- Roof of a racing quadcopter, carrying a battery and action camera: 27 N at full throttle, 140 N in a bad landing.
- Datum: hub centre, x across, y to the tail, in mm.
- Rests on M3 standoffs at (±14.4, -68.5), (±14.4, -26.5), (±14.8, 58.8).
- Locates two upright plates, 1.5 ±0.2 thick, tabs 4.5 wide, at x ±14.8, y -62.75 and -32.25.
- Locates a camera plate, 1.5 ±0.2 thick, tab 7.5 wide, leaning back 21 degrees; its middle plane meets the deck's underside at y -51.6. Clamping pushes its head back. The lens looks forward and up.
- Takes a 15 strap, an antenna socket with a 6.35 thread, and a rubber grommet made for a 7 hole, at the tail.
- Stay 3 clear of 127 propeller discs at (±87.3, ±67).
- Outdoor use; 3,000 a year. Carbon and glass sheet cannot be cut here.

Payload strength decides this plate, and sets its thickness. It is routed from 2.5 mm phenolic laminate. Between middle and rear standoffs it spans 85.3 mm. Beside a window and two strap slots, 16.6 mm of width remains. With the load spread over the span, 27 N gives 17 MPa. The 140 N landing gives 86 MPa, against about 130 MPa for the sheet. A 2 mm sheet would reach 135 MPa in the same landing and crack there.

Four 16.5 x 2.7 mm slots take the strap at two stations. The nose is cut back 17 mm between two prongs, which opens the lens's view upward. The prongs reach 20 mm from the centreline and clear the propellers by 3.8 mm.

The leaning tab's slot has 0.3 mm of play ahead and 0.05 mm behind, since clamping pushes the head back. The tab's back runs straight to 2 mm above the deck's underside and is chamfered from there, so the slot is sized for that height. Sized for the full 2.5 mm, it would leave the head 0.2 mm more play behind.

At the tail, the grommet, to be bought for 2.5 mm plate, squeezes into a seat 6 mm wide through a 4.6 mm mouth, which keeps it in. The antenna hole is 6.5 mm.

The model, in CadQuery:

```python
"""Top deck."""

import math
import cadquery as cq

ARM_T, DECK_T, CAMERA_T = 4, 2, 1.5
TOP_T = 2.5  # 2 would crack in a bad landing
DECK_GAP = 35
DECK_HALF = 18  # half the deck's width
PAD_H = 12
ARM_Z = PAD_H
LOWER_Z = ARM_Z + ARM_T
BAY_Z = LOWER_Z + DECK_T
TOP_Z = BAY_Z + DECK_GAP
M3_CLEAR = 3.2
BAY_X, FRONT_Y, MIDDLE_Y = 14.4, -68.5, -26.5
REAR_X, REAR_Y, EAR_R = 14.8, 58.8, 3.6
CAMERA_W, CAMERA_PLAY = 28, 0.1  # a standard full-size FPV camera (26 mm case) over its M2 side mounts
SIDE_L = 35
SIDE_TAB = 4.5
TAB_PLAY, SHEET_PLAY = 0.2, 0.25  # of a tab in its slot: over its routed width, and over the thickness of cured sheet (+-0.2)
TOP_LEAN_PLAY = (0.3, 0.05)
TOP_LEAN_H = 2  # the leaning tab's back is straight up to here above the deck's underside, then chamfered
CARRIER_NIP = 0.1
BONE_D, BONE_IN = 1.2, (0.45, 0.1)  # corner reliefs of the tab slots
CARRIER_TAB = 7.5
CARRIER_TILT = 21
CARRIER_Y = -65
SIDE_X = (CAMERA_W + CAMERA_PLAY + CAMERA_T) / 2
SIDE_Y = (FRONT_Y + MIDDLE_Y) / 2
SIN_TILT, COS_TILT, TAN_TILT = (f(math.radians(CARRIER_TILT)) for f in (math.sin, math.cos, math.tan))
CARRIER_Z = BAY_Z - CARRIER_NIP / 2 + CAMERA_T / 2 * SIN_TILT
SPARE_HOLE, SPARE_D = (14.3, 26), 3
TIE_SLOT = (3, 2)
TOP_NOSE = [(0, -55, 0), (10.2, -55, 4.5), (10.2, -72, 2.5), (20, -72, 4.5), (20, -56.5, 3), (DECK_HALF, -52.5, 3)]
TOP_NUB = [(DECK_HALF, -2.2, 1.5), (19.5, 0, 1), (DECK_HALF, 2.2, 1.5)]
TOP_WINDOWS = [(-40.3, 13.5, 13.5, 3), (-11.6, 14, 14.5, 3.5), (11.6, 14, 14.5, 3.5), (49, 16, 12, 2)]
CROSS_SLOT = (14.4, 3)
STRAP_SLOT, STRAP_AT = (16.5, 2.7), (14.3, 11.6)
TOP_TIES = [(-12.3, 39.2), (12.3, 39.2), (1.8, 63), (10.8, 63)]
TAIL_Y, TAIL_ROOT, TAIL_CORNER, TAIL_BLEND, TAIL_EDGE = 72.8, (14.4, 60), -12.3, 2, 0.8
ANTENNA, ANTENNA_D, ANTENNA_EAR = (6.2, 72), 6.5, 5.7  # for an SMA bulkhead socket
GROMMET_AT = (-6.8, 67.2)
GROMMET_OVAL = 1.6
GROMMET_D = 9.4
GROMMET_WAIST, GROMMET_MOUTH = 6, 4.6


def both_sides(x, y):
    return [(-x, y), (x, y)]


def four_corners(x, y):
    return [(x, y), (-x, y), (-x, -y), (x, -y)]


def corners_at(plate, points):
    """The upright edges of a plate nearest to the points."""
    upright = plate.edges("|Z")
    return plate.newObject([upright.edges(cq.selectors.NearestToPointSelector((x, y, TOP_T / 2))).val() for x, y in points])


def rounded_outline(corners):
    """A plate through (x, y, corner radius)."""
    plate = cq.Workplane("XY").polyline([(x, y) for x, y, _ in corners]).close().extrude(TOP_T)
    for x, y, radius in corners:
        if radius:
            plate = corners_at(plate, [(x, y)]).fillet(radius)
    return plate


def symmetric(half):
    """The corners of a whole outline from those at +x, which run toward +y."""
    right = [corner for corner in half if corner[0]]
    return right + [(-x, y, radius) for x, y, radius in reversed(right)]


def tab_slot(across, along):
    """A slot for a square tab, with a round relief in each corner."""
    long_in, short_in = BONE_IN
    x_in, y_in = (long_in, short_in) if across > along else (short_in, long_in)
    return (
        cq.Workplane("XY")
        .rect(across, along)
        .extrude(TOP_T)
        .pushPoints(four_corners(across / 2 - x_in, along / 2 - y_in))
        .circle(BONE_D / 2)
        .extrude(TOP_T)
    )


STANDOFFS = both_sides(BAY_X, FRONT_Y) + both_sides(BAY_X, MIDDLE_Y) + both_sides(REAR_X, REAR_Y)

body = rounded_outline(symmetric(TOP_NOSE + TOP_NUB + [(DECK_HALF, REAR_Y, 0)]))

# The tail's left edge runs tangent into the antenna ear
root_x, root_y = TAIL_ROOT
antenna_x, antenna_y = ANTENNA
to_root = (root_x - antenna_x, root_y - antenna_y)
angle = math.atan2(to_root[1], to_root[0]) + math.acos(ANTENNA_EAR / math.hypot(*to_root))
tangent = (antenna_x + ANTENNA_EAR * math.cos(angle), antenna_y + ANTENNA_EAR * math.sin(angle))
ear_end = antenna_x - math.sqrt(ANTENNA_EAR**2 - (TAIL_Y - antenna_y) ** 2)
tail = (
    cq.Workplane("XY")
    .moveTo(-root_x, REAR_Y)
    .lineTo(root_x, REAR_Y)
    .lineTo(root_x, root_y)
    .lineTo(*tangent)
    .threePointArc((antenna_x, antenna_y + ANTENNA_EAR), (ear_end, TAIL_Y))
    .lineTo(TAIL_CORNER, TAIL_Y)
    .lineTo(-root_x, root_y)
    .close()
    .extrude(TOP_T)
)
ears = cq.Workplane("XY").pushPoints(both_sides(REAR_X, REAR_Y)).circle(EAR_R).extrude(TOP_T)
deck = body.union(tail).union(ears)
deck = corners_at(deck, [(ear_end, TAIL_Y), *both_sides(root_x, REAR_Y + EAR_R)]).fillet(TAIL_BLEND)

# The grommet's seat, with a narrower mouth that keeps it in
seat = cq.Workplane("XY").pushPoints([GROMMET_AT]).slot2D(GROMMET_OVAL + GROMMET_WAIST, GROMMET_WAIST, 90).extrude(TOP_T)
mouth = (
    cq.Workplane("XY")
    .pushPoints([(GROMMET_AT[0], GROMMET_AT[1] + GROMMET_D / 2)])
    .rect(GROMMET_MOUTH, GROMMET_D)
    .extrude(TOP_T)
)
deck = deck.cut(seat).cut(mouth)
lips = [(GROMMET_AT[0] + side * GROMMET_MOUTH / 2, TAIL_Y) for side in (-1, 1)]
deck = corners_at(deck, [(TAIL_CORNER, TAIL_Y), *lips]).fillet(TAIL_EDGE)

# Standoff holes, spare holes, and the slots of the three camera plates
deck = deck.cut(cq.Workplane("XY").pushPoints(STANDOFFS).circle(M3_CLEAR / 2).extrude(TOP_T))
deck = deck.cut(cq.Workplane("XY").pushPoints(both_sides(*SPARE_HOLE)).circle(SPARE_D / 2).extrude(TOP_T))
side_slot = tab_slot(CAMERA_T + SHEET_PLAY, SIDE_TAB + TAB_PLAY)
for x, y in four_corners(SIDE_X, (SIDE_L - SIDE_TAB) / 2):
    deck = deck.cut(side_slot.translate((x, SIDE_Y + y, 0)))
ahead, behind = TOP_LEAN_PLAY
carrier_slot = tab_slot(CARRIER_TAB + TAB_PLAY, CAMERA_T / COS_TILT + TOP_LEAN_H * TAN_TILT + ahead + behind)
carrier_y = CARRIER_Y + (TOP_Z + TOP_LEAN_H / 2 - CARRIER_Z) * TAN_TILT + (behind - ahead) / 2
deck = deck.cut(carrier_slot.translate((0, carrier_y, 0)))

for y, width, height, radius in TOP_WINDOWS:
    window = cq.Workplane("XY", origin=(0, y, 0)).rect(width, height).extrude(TOP_T).edges("|Z").fillet(radius)
    deck = deck.cut(window)
deck = deck.cut(cq.Workplane("XY").pushPoints([(0, MIDDLE_Y)]).slot2D(*CROSS_SLOT).extrude(TOP_T))
deck = deck.cut(cq.Workplane("XY").pushPoints(four_corners(*STRAP_AT)).slot2D(*STRAP_SLOT, 90).extrude(TOP_T))
deck = deck.cut(cq.Workplane("XY").pushPoints(TOP_TIES).slot2D(*TIE_SLOT, 90).extrude(TOP_T))
deck = deck.cut(cq.Workplane("XY").pushPoints([ANTENNA]).circle(ANTENNA_D / 2).extrude(TOP_T))

result = deck
```
